Design the lower housing of a server drive (500,000 a year, up to 70 °C), which passes a 50 N push on the connector to the carrier; x from centreline, y from connector end, z from mounting face. Carrier M3 screws enter 2.5 mm from below at x ±30.86, or 3 mm from the sides, 69.85 mm across, at z 3, at y 14 and 90.6; above them, at x ±30.1, M2 screws enter 3.5 mm to clamp a heat sink on the rim at z 11.9, with 17.5 mm wide inlets at x ±18.1 down to z 3.1. Inside lie a 65 mm wide board, narrowed to 54.6 mm up to y 18 and from y 86.6, underside z 4.1, with 2.2 mm locating holes at (±29.6, 26); its connector, x ±26.15 up to y 6.9, with ears under the board out to x ±27.3 and y 17, down to z 2; flash, 51.6 by 18 mm at (0, 68), underside z 2.9, cooled through a 1.25 mm pad; and a 12.1 mm wide cable socket facing rearward at y 98.

The housing must carry load, conduct heat and hold threads, so it is die-cast in aluminium A380 and powder coated. The floor is 1.05 to 1.2 mm thick and the walls 1.3 mm at the rim, thickening downwards because the inside has 3° of draft and the outside 2°.

Four columns take the carrier screws and the M2 screws above them. Their pads and side bands are cast with at least 0.25 mm of stock and milled, since they set the drive's width and mounting face.

Two tapered pegs place the board. They are about 1.9 mm across at its underside, which leaves 0.15 mm a side in the 2.2 mm holes before coating. A pedestal 0.3 mm high brings the floor to 0.9 mm from the flash, so the pad is squeezed by 28%.

The connector cut-out and the inlet notches open at the rim. The cable window opens to the underside, so the two die halves form it without a slide.

The part in FreeCAD (millimetres):

```python
"""Base."""

import FreeCAD as App
import Part
from FreeCAD import Vector
from math import cos, radians, sin, tan

WIDTH, LENGTH, HEIGHT = 69.85, 100.2, 14.7  # of the whole drive; the base itself ends at RIM_Z
MOUNT_X, MOUNT_YS, SIDE_Z, COUNTERSINK = 61.72 / 2, (14, 90.6), 3, 3.75
M3, M3_CORE, M2, M2_CORE, M2_MOUTH, DRILL_POINT = 3, 2.5, 2, 1.6, 2.2, 140
BOTTOM_TAP, BOTTOM_DRILL, SIDE_TAP, SIDE_DRILL = 4, 5, 4.3, 5.1
SLIGHT_DRAFT, DRAFT, CORE_DRAFT, STEP_DRAFT, PLAY, STOCK = 1, 2, 3, 10, 0.1, 0.25
FIT = 0.25  # a side, between cast, moulded and routed pieces; it takes the coat too
BASE_W, FRONT_Y, CORNER_R, EDGE_R = 69.2, 0.2, 3.5, 1.5
FACE_Z, FLOOR_Z, RIM_Z = 0.5, 1.7, 11.9
WALL, COLUMN_R, COLUMN_BLEND, ROOT_R, PILOT_D = 1.3, 2.7, 1.5, 0.8, 2.3
BAND_W, BAND_DRAFT, BAND_CHAMFER = 6.6, 2.5, 0.6
PANEL_W, PANEL_L, PANEL_Y, PANEL_R, PANEL_DEPTH = 49.8, 76.4, 52, 2, 0.15
WINDOW_W, WINDOW_Y, WINDOW_Z, NOTCH_R = 13, 98.5, 4.2, 0.5
CASE_X = 30.1
CASE_TAP = 4.6
CASE_DRILL = 5.2
PEG_D, PEG_Y, PEG_H, PEG_LEAD = 2.15, 26, 4, 0.4
VENT_X, VENT_W, VENT_Z, VENT_R = 18.1, 17.5, 3.1, 0.8
MOUTH = 2
POST_X = 29.6
PLUG_X = -4.8
BACK_Y = 6.9
TONGUE_T = 1.23
TONGUE_Z = 3.5
GUIDE_SPAN = 42.7
FLASH, FLASH_PITCH, FLASH_Y = (12, 18, 1.2), 13.2, 68
PAD_GAP = 0.9
PAD_R = 1
SOCKET = (12.1, 4.4, 2)
BASE_L, MID_Y = LENGTH - FRONT_Y, (LENGTH + FRONT_Y) / 2
PLUG_W, TONGUE_TOP = GUIDE_SPAN - 2 * PLUG_X, TONGUE_Z + TONGUE_T / 2
BOARD_Z = TONGUE_TOP
MOUNTS = [(side * MOUNT_X, y) for side in (-1, 1) for y in MOUNT_YS]
CASE_SCREWS = [(side * CASE_X, y) for side in (-1, 1) for y in MOUNT_YS]
PEGS = [(-POST_X, PEG_Y), (POST_X, PEG_Y)]
FLASH_PAD = (3 * FLASH_PITCH + FLASH[0], FLASH[1])


def edges_at(shape, z):
    """The edges that lie at height z."""
    return [e for e in shape.Edges if all(abs(v.Z - z) < 1e-4 for v in e.Vertexes)]


def edges_along_y(shape, z):
    """The edges at height z that run along y."""
    return [e for e in edges_at(shape, z) if abs(e.Vertexes[0].X - e.Vertexes[-1].X) < 1e-4]


def contour(right, z):
    """A closed wire at height z, the same on both sides of x = 0.

    The arcs of its right side are given as (x, y, radius, start, end); straight lines join them.
    """
    left = [(-x, y, r, 180 - end, 180 - start) for x, y, r, start, end in reversed(right)]
    arcs = [
        [Vector(x + r * cos(radians(a)), y + r * sin(radians(a)), z) for a in (start, (start + end) / 2, end)]
        for x, y, r, start, end in right + left
    ]
    edges = []
    for arc, following in zip(arcs, arcs[1:] + arcs[:1]):
        edges.append(Part.Arc(*arc).toShape())
        edges.append(Part.LineSegment(arc[2], following[0]).toShape())
    return Part.Wire(edges)


def rounded(width, length, radius, y, z):
    """A rectangle with round corners, centred at y."""
    x, half = width / 2 - radius, length / 2 - radius
    return contour([(x, y - half, radius, -90, 0), (x, y + half, radius, 0, 90)], z)


def tapered(width, length, radius, y, z0, z1, draft):
    """A block with round corners, which narrows from z0 to z1."""
    inset = abs(z1 - z0) * tan(radians(draft))
    return Part.makeLoft(
        [
            rounded(width, length, radius, y, z0),
            rounded(width - 2 * inset, length - 2 * inset, radius - inset, y, z1),
        ],
        True,
        True,
    )


def turned(profile):
    """A solid of revolution round the z axis, from points (radius, z)."""
    points = [Vector(r, 0, z) for r, z in profile]
    return Part.Face(Part.makePolygon(points + points[:1])).revolve(Vector(0, 0, 0), Vector(0, 0, 1), 360)


def base_inside(z, play=0):
    """The room inside the base's rim, round the four screw columns."""
    corner_x, corner_r = BASE_W / 2 - CORNER_R, CORNER_R - WALL - play
    blend_x, blend_y, blend_r = BASE_W / 2 - WALL - COLUMN_BLEND, COLUMN_R + COLUMN_BLEND, COLUMN_BLEND - play
    right = [(corner_x, FRONT_Y + CORNER_R, corner_r, -90, 0)]
    for y in MOUNT_YS:
        right += [
            (blend_x, y - blend_y, blend_r, 0, 90),
            (MOUNT_X, y, COLUMN_R + play, 270, 90),
            (blend_x, y + blend_y, blend_r, -90, 0),
        ]
    right.append((corner_x, LENGTH - CORNER_R, corner_r, 0, 90))
    return contour(right, z)


def vent_notches(grow=0):
    z = VENT_Z - grow
    top = VENT_W / 2 + grow
    bottom = top - (RIM_Z - z) * tan(radians(DRAFT))
    notches = []
    for x in (-VENT_X, VENT_X):
        points = [
            Vector(x - top, LENGTH, RIM_Z),
            Vector(x - bottom, LENGTH, z),
            Vector(x + bottom, LENGTH, z),
            Vector(x + top, LENGTH, RIM_Z),
        ]
        notch = Part.Face(Part.makePolygon(points + points[:1])).extrude(Vector(0, -MOUTH, 0))
        notches.append(notch.makeFillet(VENT_R + grow, edges_along_y(notch, z)))
    return notches


def base_pocket():
    shrink = (RIM_Z - FLOOR_Z) * tan(radians(CORE_DRAFT))
    pocket = Part.makeLoft([base_inside(FLOOR_Z, shrink), base_inside(RIM_Z)], True, True)
    return pocket.makeFillet(ROOT_R, edges_at(pocket, FLOOR_Z))


def plug_cutout():
    grow = FIT + RIM_Z * tan(radians(SLIGHT_DRAFT))
    return tapered(PLUG_W + 2 * grow, 2 * (BACK_Y + grow), NOTCH_R + grow, 0, RIM_Z, 0, SLIGHT_DRAFT)


def service_window():
    """Open to the underside, so that the two die halves form it between them."""
    inset = WINDOW_Z * tan(radians(CORE_DRAFT))
    window = Part.makeWedge(
        -WINDOW_W / 2, 0, -WALL, -WALL + inset, -WINDOW_W / 2 + inset,
        WINDOW_W / 2, WINDOW_Z, WALL, WALL - inset, WINDOW_W / 2 - inset,
    )
    window.Placement = App.Placement(
        Vector(0, WINDOW_Y - inset - PLAY / 2 + WALL, 0), App.Rotation(Vector(1, 0, 0), 90)
    )
    return window.makeFillet(NOTCH_R, edges_along_y(window, WINDOW_Z))


def socket_relief():
    """Squares the floor's corner behind the service window."""
    return Part.makeBox(
        WINDOW_W, SOCKET[1], WINDOW_Z - FLOOR_Z, Vector(-WINDOW_W / 2, WINDOW_Y - SOCKET[1], FLOOR_Z)
    )


def band_section(z):
    """The section of a mounting pad and its band at height z."""
    width = BAND_W - 2 * (RIM_Z - z) * tan(radians(BAND_DRAFT))
    return contour([(WIDTH / 2 - MOUNT_X, 0, width / 2, -90, 90)], z)


def on_vent_rim(edge):
    """Whether an edge lies round a vent's notch, on the outside of the wall."""
    c = edge.CenterOfMass
    return (
        c.y > LENGTH - WALL / 2
        and VENT_Z - 2 * FIT < c.z < RIM_Z - PLAY
        and abs(abs(c.x) - VENT_X) < VENT_W / 2 + FIT
    )


def locating_peg():
    """A drafted peg with a lead-in at its tip."""
    slope = tan(radians(CORE_DRAFT))
    return turned([(0, 0), (PEG_D / 2, 0), (PEG_D / 2 - (PEG_H - PEG_LEAD) * slope, PEG_H - PEG_LEAD),
                   (PEG_D / 2 - PEG_H * slope - PEG_LEAD, PEG_H), (0, PEG_H)])


def base_casting():
    """The base before milling. Its bands are drawn about 7 mm a side too wide, and trimmed below; the die gives them 0.25 mm of stock at the mounting face, which grows with the draft to 0.77 mm at the rim."""
    base = tapered(BASE_W, BASE_L, CORNER_R, MID_Y, RIM_Z, FACE_Z, DRAFT)
    base = base.makeFillet(EDGE_R, edges_at(base, FACE_Z))
    # Mounting pads, which run up the sides as bands
    band = Part.makeLoft([band_section(-STOCK), band_section(RIM_Z)], True, True)
    for side in (-1, 1):
        for y in MOUNT_YS:
            base = base.fuse(band.translated(Vector(side * WIDTH / 2, y, 0)))
    base = base.removeSplitter()
    # Cored pilots for the bottom holes
    pilot_tip = PILOT_D / 2 - BOTTOM_DRILL * tan(radians(CORE_DRAFT))
    for x, y in MOUNTS:
        base = base.cut(Part.makeCone(PILOT_D / 2, pilot_tip, BOTTOM_DRILL, Vector(x, y, -STOCK)))
    # Label panel
    panel = tapered(PANEL_W, PANEL_L, PANEL_R, PANEL_Y, FACE_Z, FACE_Z + PANEL_DEPTH, 45)
    base = base.cut(panel)
    base = base.cut(base_pocket()).cut(plug_cutout()).cut(service_window()).cut(socket_relief())
    # Notches for the vents
    for notch in vent_notches(FIT):
        base = base.cut(notch)
    base = base.removeSplitter()
    base = base.makeFillet(NOTCH_R, [e for e in base.Edges if on_vent_rim(e)])
    # Pedestal under the lower flash row
    pedestal = tapered(
        FLASH_PAD[0] + 1, FLASH_PAD[1] + 1, PAD_R, FLASH_Y, FLOOR_Z, BOARD_Z - FLASH[2] - PAD_GAP, STEP_DRAFT
    )
    base = base.fuse(pedestal)
    # Pegs that locate the board, and so the plug, to the mounting holes
    peg = locating_peg()
    for x, y in PEGS:
        base = base.fuse(peg.translated(Vector(x, y, FLOOR_Z)))
    return base.removeSplitter()


def tapped_hole(d, core, thread, drilled, mouth):
    """A countersunk blind hole into -z, with the drill's point."""
    point = core / 2 / tan(radians(DRILL_POINT / 2))
    return turned([(0, 0), (0, -drilled - point), (core / 2, -drilled), (core / 2, -thread), (d / 2, -thread),
                   (d / 2, (d - mouth) / 2), (mouth / 2, 0)])


# Pads and bands are milled to the SFF-8201 outline
envelope = Part.makeBox(WIDTH, LENGTH, HEIGHT, Vector(-WIDTH / 2, 0, 0))
envelope = envelope.makeChamfer(BAND_CHAMFER, edges_along_y(envelope, 0))
base = base_casting().common(envelope)

bottom_hole = tapped_hole(M3, M3_CORE, BOTTOM_TAP, BOTTOM_DRILL, COUNTERSINK)
bottom_hole = bottom_hole.rotated(Vector(0, 0, 0), Vector(1, 0, 0), 180)
for x, y in MOUNTS:
    base = base.cut(bottom_hole.translated(Vector(x, y, 0)))

side_hole = tapped_hole(M3, M3_CORE, SIDE_TAP, SIDE_DRILL, COUNTERSINK)
for side in (-1, 1):
    turned_hole = side_hole.rotated(Vector(0, 0, 0), Vector(0, 1, 0), side * 90)
    for y in MOUNT_YS:
        base = base.cut(turned_hole.translated(Vector(side * WIDTH / 2, y, SIDE_Z)))

case_hole = tapped_hole(M2, M2_CORE, CASE_TAP, CASE_DRILL, M2_MOUTH)
for x, y in CASE_SCREWS:
    base = base.cut(case_hole.translated(Vector(x, y, RIM_Z)))

result = base.removeSplitter()
Part.show(result)
```
